Where an air tube enters a soft silicone finger, the joint needs a collar that seals it and steadies the tube.

Take the tube's axis as datum, with z = 0 on the finger. The tube is silicone, 3 mm outside and 1.5 mm inside, and rises straight out of the finger before it arches over. The seat is the flat top of a round boss, 8 mm across, whose centre lies 0.5 mm to one side of the tube's axis. The collar must not overhang the boss, because cable ties pass close by. Height is free up to 10 mm.

Air reaches 40 kPa, which pushes on the tube with 0.3 N. The tube also sways each time the finger moves. Quantity: 60 a year.

Tube and finger are both silicone, so the collar is too. One silicone adhesive then bonds all three, and the joint flexes with them. It is a simple moulding with a pin for the bore.

The tube bends most where it leaves its support. I make a bell that thins upward, from 1.8 mm of wall at the foot to 1 mm at the top, so that the stiffness fades instead of ending at a sharp edge. The outer top edge is rounded to 0.7 mm.

The foot is 6.6 mm across. With the boss 0.5 mm off-centre, its far edge lies 3.8 mm from the boss's centre, inside the 4 mm radius.

A height of 7.5 mm gives π × 3 × 7.5 = 71 mm² of bond on the tube, and the foot gives 27 mm² on the boss. Against 0.3 N, the foot sees about 0.01 MPa.

The model, in FreeCAD:

```python
"""Inlet seal. A bell of silicone, bonded to the finger's boss and round the tube."""

import FreeCAD as App
import Part
from FreeCAD import Vector
import math

INLET_X = 0.5
SEAL_FOOT_D, SEAL_TOP_D, SEAL_H = 7.6, 5, 7.5
TUBE_D = 3  # 3 x 1.5 silicone tube
SAGITTA = 0.2
FILLET_R = 0.7

# The bell's flank, an arc that bulges outwards
foot = Vector(SEAL_FOOT_D / 2 - INLET_X, 0, 0)
top = Vector(SEAL_TOP_D / 2, 0, SEAL_H)
chord = top - foot
outward = Vector(chord.z, 0, -chord.x).normalize()
flank_r = (chord.Length**2 / 4 + SAGITTA**2) / (2 * SAGITTA)
flank_mid = (foot + top) * 0.5 + outward * SAGITTA
flank_centre = flank_mid - outward * flank_r

# The rounded top edge, tangent to the top and the flank
fillet_z = SEAL_H - FILLET_R
fillet_x = flank_centre.x + math.sqrt((flank_r - FILLET_R) ** 2 - (fillet_z - flank_centre.z) ** 2)
fillet_centre = Vector(fillet_x, 0, fillet_z)
to_flank = (fillet_centre - flank_centre).normalize()
fillet_start = fillet_centre + to_flank * FILLET_R
fillet_mid = fillet_centre + (to_flank + Vector(0, 0, 1)).normalize() * FILLET_R
fillet_end = Vector(fillet_x, 0, SEAL_H)

bore_top = Vector(TUBE_D / 2, 0, SEAL_H)
bore_foot = Vector(TUBE_D / 2, 0, 0)

half = Part.Wire([
    Part.LineSegment(fillet_end, bore_top).toShape(),
    Part.LineSegment(bore_top, bore_foot).toShape(),
    Part.LineSegment(bore_foot, foot).toShape(),
    Part.Arc(foot, flank_mid, fillet_start).toShape(),
    Part.Arc(fillet_start, fillet_mid, fillet_end).toShape(),
])
seal = Part.Face(half).revolve(Vector(0, 0, 0), Vector(0, 0, 1), 360)

result = seal
Part.show(result)
```
